Middle section of a servo motor's frame, 20,000 a year. Datum: mounting face and shaft axis, z rearward, y up.

A flange seats at z 12 with a 97 mm spigot, a rear shield at z 160 with a 98 mm one. Both enter 5.5 mm and carry O-rings. At each end, four M4 screws on a 56 mm radius, at 59° and every 90°, reach in up to 12.5 mm.

The steel stator, 98.09 mm across, enters from the rear and lies from z 38 to 118. A 4 mm pin at the top, z 68, enters its keyway. A glued label, 30 mm wide and 40 mm long, covers the pin's hole; its middle is at z 54.

A 41.5 mm square pedestal sits at y 54.5, z 137. Its M3 screws, on a 31 mm square, reach in 4.9 mm. Under it come a 12 mm lead bush at z 143 and an M4 earth screw at z 128.5.

Keep 8 mm free round M8 bolts on a 130 mm circle at 45°. It passes on 18 N m, sheds the stator's heat and is hosed down.

The section can stay the same from end to end, so I extrude it in 6063 and saw it 148 mm long. Draft and a casting tool fall away, and cooling grooves cost nothing. Forty grooves, 2 mm wide and 3 mm deep, each add 5.4 mm of outline, about half as much again as the plain square.

The square is 109 mm wide, with notched corners that leave 9 mm round the bolts. The top keeps a flat band of 45 mm for the pedestal.

The rear bore is 98 mm, which grips the stator by 0.09 mm. The front bore is 97 mm, and the step between them stops the stator at z 38. A reamed 4 mm hole takes the pin.

The pedestal's holes are drilled 6.5 mm deep and stay blind, with about 1 mm left above the bore, so no water follows the screws. The end threads are 15 mm deep. Paint covers the outside except at the earth contacts.

CAD program (build123d, mm):

```python
"""Housing."""

import math
from build123d import *

FLANGE_T = 12
TIE_R = 56
TIE_ANGLE = 59
TIE_DEPTH = 15
TIE_DRILL = 17.5
HOUSING_W, HOUSING_END, LOBE, NOTCH = 109, 160, 36, 43
GROOVE_W, GROOVE_DEPTH, NOTCH_DEPTH = 2, 3, 1.5
SIDE_GROOVES = [7.5 + 4.1 * k for k in range(7)]
TOP_GROOVES, NOTCH_GROOVES = (23.5, 27.8, 32.1), (45.5, 49.5)
CORNERS = ((1, 1), (-1, 1), (-1, -1), (1, -1))
STATOR_D = 98
STACK_Z = 38
FRONT_BORE = 97
DOWEL_D = 4
DOWEL_Z = 68
POWER_Z = 137
SOCKET_PITCH = 31
PEDESTAL_HOLE = (2.5, 6.5, 3, 5.7)
LEAD_HOLE_D, LEAD_HOLE_Z, EARTH_Z = 12, POWER_Z + 6, POWER_Z - 8.5
TOP = HOUSING_W / 2
HIGH = (Align.CENTER, Align.CENTER, Align.MAX)


def polar(r, angle):
    return r * math.cos(math.radians(angle)), r * math.sin(math.radians(angle))


def lean(depth, angle):
    return depth * math.tan(math.radians(angle))


def outline(points, plane=Plane.XY, radius=0):
    """A closed polygon on a plane, with its corners rounded if a radius is given."""
    with BuildSketch(plane) as sketch:
        Polygon(*points, align=None)
        if radius:
            fillet(sketch.vertices(), radius)
    return sketch.sketch


def section(points):
    """Half a section of a round piece, as (radius, z)."""
    return outline(points, Plane.XZ)


def drilled(places, d, depth, tap, tap_depth):
    """Drills and taps blind holes along -Z of each place; a thread stands at its major diameter."""
    with BuildPart(mode=Mode.PRIVATE) as hole:
        revolve(section([(0, 0), (tap / 2, 0), (tap / 2, -tap_depth), (d / 2, -tap_depth), (d / 2, -depth), (0, -depth - lean(d / 2, 20))]), Axis.Z)
    with Locations(*places):
        add(hole.part, mode=Mode.SUBTRACT)


def through(places, d, depth):
    """Cuts plain holes along -Z of each place."""
    with Locations(*places):
        Cylinder(d / 2, depth, align=HIGH, mode=Mode.SUBTRACT)


TIES = [polar(TIE_R, TIE_ANGLE + 90 * k) for k in range(4)]
SOCKET_SCREWS = [(sx * SOCKET_PITCH / 2, sy * SOCKET_PITCH / 2) for sx, sy in CORNERS]
FORWARD, UPWARD = Rot(180, 0, 0), Rot(-90, 0, 0)  # turn a piece's +Z to the motor's front and top


def on_top(z, y=TOP):
    return Pos(0, y, z) * UPWARD


def housing_outline():
    """The extruded section: a grooved square whose corners are notched for the mounting bolts."""
    def grooves(places, depth):
        return [p for c in places for p in ((c - GROOVE_W / 2, 0), (c - GROOVE_W / 2 + 0.3, depth), (c + GROOVE_W / 2 - 0.3, depth), (c + GROOVE_W / 2, 0))]

    def eighth(places):
        return ([(TOP - d, s) for s, d in grooves(places, GROOVE_DEPTH)] + [(TOP, LOBE - 0.6), (TOP - 0.6, LOBE)]
                + [(s, LOBE - d) for s, d in grooves(NOTCH_GROOVES, NOTCH_DEPTH)[::-1]] + [(NOTCH, LOBE)])

    quarter = eighth(SIDE_GROOVES) + [(y, x) for x, y in eighth(TOP_GROOVES)[::-1]]
    half = quarter + [(-x, y) for x, y in quarter[::-1]]
    return half + [(-x, -y) for x, y in half]


HOUSING_BORE = [(STATOR_D / 2 + 0.5, HOUSING_END), (STATOR_D / 2, HOUSING_END - 1), (STATOR_D / 2, STACK_Z), (FRONT_BORE / 2, STACK_Z),
                (FRONT_BORE / 2, FLANGE_T + 1), (FRONT_BORE / 2 + 0.5, FLANGE_T)]

with BuildPart() as part:
    extrude(outline(housing_outline(), Plane.XY.offset(FLANGE_T)), HOUSING_END - FLANGE_T)
    revolve(section([(0, HOUSING_END), *HOUSING_BORE, (0, FLANGE_T)]), Axis.Z, mode=Mode.SUBTRACT)
    ends = [Pos(*p, FLANGE_T) * FORWARD for p in TIES] + [Pos(*p, HOUSING_END) for p in TIES]
    drilled(ends, 3.3, TIE_DRILL, 4, TIE_DEPTH)
    # Under the pedestal: its screws, the way for the phase leads and the earth screw
    drilled([on_top(POWER_Z) * Pos(*p) for p in SOCKET_SCREWS], *PEDESTAL_HOLE)
    through([on_top(LEAD_HOLE_Z)], LEAD_HOLE_D, 12)
    through([on_top(EARTH_Z)], 4, 12)
    # Under the label: the reamed hole for the stator's dowel
    through([on_top(DOWEL_Z)], DOWEL_D, 12)

result = part.part
```
